- Front cover of an air cylinder: seals the bore, guides and seals the piston rod, and stops the piston. Depths are from the body's front face.
- Seat: 52 mm, narrowing at 30° to 51 mm from 10.8 mm deep.
- Retaining ring: DIN 472, 52 x 2, at 4.5 to 6.5 mm deep, about 40 mm open between its lugs.
- Piston bumper: 42 mm outside, 28 mm inside, lands at 14 mm deep with 6.7 kN.
- Air comes in at one side, 11 to 15 mm deep, and must reach the piston.
- Rod: 19.92 mm, in a pressed bronze bush of 23.05 x 6.5 mm and a lip seal with wiper, 20 x 28 x 4.5 mm. Two guide rods beside the cylinder take the side loads.
- O-ring in the seat: 49 x 1.5 mm.
- It may come level with the front face, no further.

Everything round the rod must share one axis, or the seal wears on one side. So I turn the collar from 6061-T6 bar, with flange, bush seat and both seal grooves in one chucking.

From the inside it has three steps. A spigot of 44 mm takes the 42 mm bumper and leaves a 3.5 mm gap to the wall, through which the air gets round. A flange of 51.9 x 5 mm sits between cone and ring and carries the O-ring. A boss of 34 mm passes through the ring and ends level with the body, so the rod seal uses length that the ring needs anyway.

The seal's groove is 28 mm across and 5 mm wide, with 3 mm of wall round it. A 1 mm shoulder parts it from the bush. In front, a 1.5 mm land with a 23 mm opening holds the seal and leaves its wiper free.

The model, in CadQuery:

```python
"""Collar. Inner face on z = 0."""

import math
import cadquery as cq

ROD_D = 20
EDGE = 0.4  # broken edges
LEAD_R, LEAD_Z, LEAD_ANGLE = 0.4, 0.7, 30  # lead-in for seals and bushes
LEAD_SLOPE = math.tan(math.radians(LEAD_ANGLE))
SEAT_D = 52
RELIEF_D = 51
RING_LAND = 4.5
COVER_D, FLANGE_T = 51.9, 5
RING_T = 2  # DIN 472
COVER_CHAMFER = (COVER_D - RELIEF_D) / 2 / LEAD_SLOPE  # on the inner edge only: a reversed cover stands proud, and its ring won't go in
BOSS_D, COLLAR_BOSS_H = 34, RING_LAND + RING_T
GASKET_ROOT_D, GASKET_GROOVE_W = 49.6, 2
SPIGOT_D, SPIGOT_L = 44, 2.5  # air passes round it
ROD_BUSH_OD, ROD_BUSH_L = 23, 6.5  # it only centres the rod in its seal: the guides take the side loads
COLLAR_BORE = 21
WIPER_D, WIPER_LAND = 23, 1.5
ROD_SEAL_D = 28
ROD_SEAL_GROOVE_W = 5
COLLAR_L = SPIGOT_L + FLANGE_T + COLLAR_BOSS_H


def half_section(*points):
    """A closed outline of (radius, z) corners, to revolve about z."""
    return cq.Workplane("XZ").polyline(points).close()


def ring_room(inner_d, outer_d, z, width):
    """The solid of a plain ring or groove."""
    return (
        cq.Workplane("XY", origin=(0, 0, z))
        .circle(outer_d / 2)
        .circle(inner_d / 2)
        .extrude(width)
    )


r, spigot, boss, top = COVER_D / 2, SPIGOT_D / 2, BOSS_D / 2, SPIGOT_L + FLANGE_T
seat, wiper = ROD_BUSH_OD / 2, WIPER_D / 2
collar = half_section(
    (seat + LEAD_R, 0), (spigot - EDGE, 0), (spigot, EDGE), (spigot, SPIGOT_L), (RELIEF_D / 2, SPIGOT_L), (r, SPIGOT_L + COVER_CHAMFER),
    (r, top), (boss, top), (boss, COLLAR_L - EDGE), (boss - EDGE, COLLAR_L), (wiper + EDGE, COLLAR_L), (wiper, COLLAR_L - EDGE),
    (wiper, COLLAR_L - WIPER_LAND), (COLLAR_BORE / 2, COLLAR_L - WIPER_LAND), (COLLAR_BORE / 2, ROD_BUSH_L),
    (seat, ROD_BUSH_L), (seat, LEAD_Z),
).revolve(360, (0, 0, 0), (0, 1, 0))
# grooves for the gasket and the rod seal
collar = collar.cut(ring_room(GASKET_ROOT_D, SEAT_D, SPIGOT_L + (FLANGE_T - GASKET_GROOVE_W) / 2, GASKET_GROOVE_W))
collar = collar.cut(ring_room(ROD_D, ROD_SEAL_D, COLLAR_L - WIPER_LAND - ROD_SEAL_GROOVE_W, ROD_SEAL_GROOVE_W))

result = collar
```
